On top of a drone's mast sits a round satellite receiver with a compass, and it needs an upper cover that radio waves pass through. Take the board's upper face as datum: the 40 mm board lies flush with the rim of a 46 mm base, where the cover meets it. The aerial in the board's middle is 6.3 mm high. Two 2.2 mm thread-forming screws come up through base and board, 15 mm either side of the centre, and reach 4.4 mm above the datum. A lead of six thin wires leaves at the edge, square to the line of the screws. The cover stands in full sun and may take a 40 N knock from the side. 3,000 a year.

Sun and radio rule out metal and most cheap plastics; ASA keeps its strength outdoors and lets the signal through. It is moulded, with an open underside.

- **Shell:** 46 mm across, to meet the base flush, with 1.5 mm walls. It is 8.2 mm high, so the ceiling at 6.7 mm clears the aerial by 0.4 mm. The outer edge is rounded at 6.5 mm, so a knock glances off.
- **Bosses:** two, 4.6 mm across at the rim, come down to the datum and clamp the board on the base. Their 1.75 mm pilot holes are 6 mm deep, more than the screws' 4.4 mm.
- **Knock:** 40 N puts 20 N of shear on each screw, which is little for its core.
- **Lead:** a notch 5 mm wide and 3.8 mm high is cut through the edge. It narrows upward so that the mould releases.

CAD program (CadQuery, mm):

```python
"""Puck dome."""

import cadquery as cq

TAPPING_PILOT = 1.75
RIB_DRAFT = 0.6
THIN_PCB_T = 1
WALL = 1.5
PUCK_D = 46
PUCK_SEAT = 3.2
PUCK_H = 12.4
PUCK_RIM = PUCK_SEAT + THIN_PCB_T
PUCK_SCREWS = [(0, 15), (0, -15)]


def puck_lead_notch():
    profile = cq.Sketch().rect(8, 5).vertices().fillet(0.5)
    return (
        cq.Workplane("XY", origin=(PUCK_D / 2 - 1, 0, 0))
        .placeSketch(profile)
        .extrude(3.8, taper=3)
    )


r, h = PUCK_D / 2, PUCK_H - PUCK_RIM
dome = (
    cq.Workplane("XZ")
    .polyline([(0, h), (r - 1, h), (r, 0), (r - WALL, 0), (r - WALL - 0.8, h - WALL), (0, h - WALL)])
    .close()
    .revolve(360, (0, 0, 0), (0, 1, 0))
    .faces(">Z[1]").edges().fillet(5)
    .faces(">Z").edges().fillet(6.5)
)
posts = cq.Workplane("XY").pushPoints(PUCK_SCREWS).circle(4.6 / 2).extrude(h - 1, taper=-RIB_DRAFT)
pilots = cq.Workplane("XY").pushPoints(PUCK_SCREWS).circle(TAPPING_PILOT / 2).extrude(6)
dome = dome.union(posts).cut(pilots).cut(puck_lead_notch())

result = dome
```
